At the top of the jet stack in our 6 inch diffusion pump we need a part that does two things: it draws the stack down on its tie rod, and it meters oil vapour to the top jet.

Heights are from the second stage's top face. That stage is a 1 mm shell, 40 mm outside, with a 31 mm central hole through which the vapour comes up. The M6 tie rod stands on the axis, threaded from 12 mm below the face to 28 mm above. The top cap rests on your part with its inner face 19 mm up. Inside, the cap is flat to radius 24 and then opens to radius 35 over 22 mm of depth. Vapour must leave downward under its lip, through about 230 mm² at the narrowest.

A careless vent pulls 280 N on the rod. The part sees 240 °C and silicone oil in vacuum, and comes off at each cleaning, so give the fitter a grip. 400 a year are needed.

Thread, seat and nozzle must share one axis, so they are turned from one piece of 304. A 30.8 mm spigot centres it in the second stage with 0.1 mm a side.

Six 7 mm holes on a 10.2 mm radius carry the vapour: 6 × 38.5 = 231 mm². They also take a pin spanner, so nothing has to stick out into the jet. A boss 12 mm across and 6 mm high holds the top cap off the holes and leaves the vapour a way outward.

The rim is 54 mm across. It comes within 1.3 mm of the cap's cone, which gives 2π × 27.6 × 1.34 = 232 mm², about the same as the holes. Below the rim the body tapers in, so the jet opens downward.

Stainless threads gall, and a long one is worse to undo. The bore is therefore relieved to 6.6 mm for 14 mm, leaving 9 mm of M6. A vent loads it with only 280 / (π × 5 × 9) = 2 MPa in shear.

Short as it is, bare 304 on a 304 rod can still seize, and then the part won't come off for cleaning. So the rod's thread must be silver-plated, 5 µm thick, and replated when the silver wears through. That adds 4 × 5 = 20 µm to its pitch diameter, within the 26 µm that a 6g thread leaves free.

CAD program (build123d, mm):

```python
"""Jet plug, drawn upside down: z = 0 is the second stage's top face, and the top cap lies toward -z."""

from build123d import *

PLAY = 0.1  # a side, between the spigot and the second stage's hole
ROD_D = 6
SECOND_STAGE = [(15.5, 0), (19, 0), (19, 58), (24, 76), (34.35, 76), (34.35, 82), (51, 116)]
JET_PLUG_R, JET_PLUG_H, JET_PLUG_BOSS, JET_PLUG_SPIGOT = 27, 13, 6, 4
JET_PLUG_PORTS = (6, 7, 10.2)  # count, diameter, pitch radius; they also take a pin spanner
JET_PLUG_RELIEF = (6.6, 14)  # diameter, depth from the spigot's end; it leaves a short thread, which is easier to undo
JET_PLUG = [(6, -JET_PLUG_H - JET_PLUG_BOSS), (6, -JET_PLUG_H), (JET_PLUG_R - 2, -JET_PLUG_H), (JET_PLUG_R, -10), (JET_PLUG_R, -5),
            (20, 0), (SECOND_STAGE[0][0] - PLAY, 0), (SECOND_STAGE[0][0] - PLAY, JET_PLUG_SPIGOT)]


def turned(*outline):
    with BuildPart() as p:
        with BuildSketch(Plane.XZ):
            with BuildLine():
                Polyline(*outline, close=True)
            make_face()
        revolve()
    return p.part


count, d, radius = JET_PLUG_PORTS
with BuildPart() as p:
    add(turned((ROD_D / 2, JET_PLUG[0][1]), *JET_PLUG, (ROD_D / 2, JET_PLUG_SPIGOT)))
    with PolarLocations(radius, count):
        Hole(d / 2)
    with Locations((0, 0, JET_PLUG_SPIGOT)):
        Hole(JET_PLUG_RELIEF[0] / 2, JET_PLUG_RELIEF[1])

result = p.part
```
